A vacuum gauge with an R 1/8 taper thread, which enters 7 mm, reads the pressure in a cryopump through this fitting on the side of its standpipe. The standpipe is 304, 19.05 mm outside, with an 8.8 mm cross hole whose axis lies 20 mm above the pump's end plate, and the gauge's 30 mm body must stand square to the pipe there. The joint has to be tight at 1e-8 mbar and carry gauge and plug, 80 g together; 500 are needed a year.

The fitting has to turn a hole in a round pipe into a sound pipe thread. It is turned from 304 bar and welded on, since the standpipe is 304 too.

Its foot is cut as a saddle to the pipe's 19.05 mm diameter, so it sits square to the pipe. The foot reaches 4 mm past the crown of the pipe, because at the boss's flanks the pipe has fallen away by 3.99 mm, and a foot of 3 mm would leave a gap of up to 1 mm under the weld. So the saddle closes and the weld can run all round on a tight joint. An 8.6 mm bore goes right through. It is also the hole in which the Rp 1/8 thread is cut, whose minor diameter is 8.57 mm, give or take 0.07 mm. A bore of 8.8 mm would match the cross hole, but in it the thread would come out only 80% deep, with more left for the sealant to fill; the step of 0.1 mm at the cross hole does no harm.

The thread is parallel, and the gauge's taper wedges into it and seals with sealant. It takes up the outer 9 mm of the boss, enough for the 7 mm that the gauge enters. The boss stands 22 mm out from the pipe, so the thread begins 13 mm from the pipe, away from the heat and shrinkage of the weld. At 15.5 mm outside, the wall around the thread is 2.9 mm, and the boss clears the end plate by 12 mm.

The part in FreeCAD (millimetres):

```python
"""Gauge boss. The origin lies on the outside of the standpipe, on the axis of the cross hole; z points out of the pipe, which runs along y."""

import FreeCAD as App
import Part
from FreeCAD import Vector

PIPE_D = 19.05
RP_8 = (9.73, 0.907)
BOSS_D, BOSS_L, BOSS_BORE, BOSS_FLOOR, BOSS_SADDLE = 15.5, 22, 8.6, 11, 4  # for the gauge; the bore is the tapping hole for Rp 1/8
KF_D = 40

bottom = Vector(0, 0, -BOSS_SADDLE)
boss = Part.makeCylinder(BOSS_D / 2, BOSS_L + BOSS_SADDLE, bottom)
boss = boss.cut(Part.makeCylinder(BOSS_BORE / 2, BOSS_L + BOSS_SADDLE, bottom))
boss = boss.cut(Part.makeCylinder(RP_8[0] / 2, BOSS_L - BOSS_FLOOR, Vector(0, 0, BOSS_FLOOR)))

# saddle on the standpipe
pipe = Part.makeCylinder(PIPE_D / 2, KF_D, Vector(0, 0, -KF_D / 2))
pipe.rotate(Vector(0, 0, 0), Vector(1, 0, 0), 90)
pipe.translate(Vector(0, 0, -PIPE_D / 2))
boss = boss.cut(pipe)

result = boss
Part.show(result)
```
